A drone's 40 litre pesticide tank is filled through a wide neck with a screw cap. Liquid sloshes against the cap in flight and must not get out. Design the seal.

- Neck: moulded plastic, 84 mm bore and 100 mm outside. Its outer edge is rounded, so the flat land at the mouth is only about 2 mm wide, from 84 to 88 mm.
- Cap: flat inside, with a round spigot 80 mm in diameter and 5 mm long that enters the neck. There are openings in the cap's top beyond a diameter of about 98 mm.
- The seal must stay in the cap when it is taken off, at every refill.
- The cap is tightened by hand, and a separate valve vents the tank.
- 500 a year, plus spares.

The land on the neck is narrow, so light hand force already presses hard on it. A flat ring is enough and, unlike an O-ring, needs no groove.

The ring is die-cut from 2 mm EPDM, which suits water-based farm chemicals and costs little as a spare. Home, the cap squeezes it by 0.3 mm, or 15 %. That takes up the unevenness of a moulded neck without a hard turn of the cap.

The hole is 79.4 mm for the 80 mm spigot. This slight stretch keeps the ring in the cap during refilling, without glue.

The outside is 98 mm. It covers the land with 5 mm to spare all round, so a cap that sits off centre still seals. It also ends where the openings in the cap's top begin, as the rubber would have nothing behind it there. Stretched over the spigot, the rim may reach a few tenths of a millimetre past their edge. That does no harm, as the neck presses on the ring well inside it.

The part in CadQuery (millimetres):

```python
"""Filler seal."""

import cadquery as cq

FILLER_D = 100
SEAL_T = 2
CAP_SPIGOT = (80, 5)
RUBBER_PRESS = 0.6  # on the diameter, twice what a die-cut rim strays


def ring(d, bore, length):
    return cq.Workplane("XY").circle(d / 2).circle(bore / 2).extrude(length)


def make_filler_seal():
    return ring(FILLER_D - 2, CAP_SPIGOT[0] - RUBBER_PRESS, SEAL_T)


result = make_filler_seal()
```
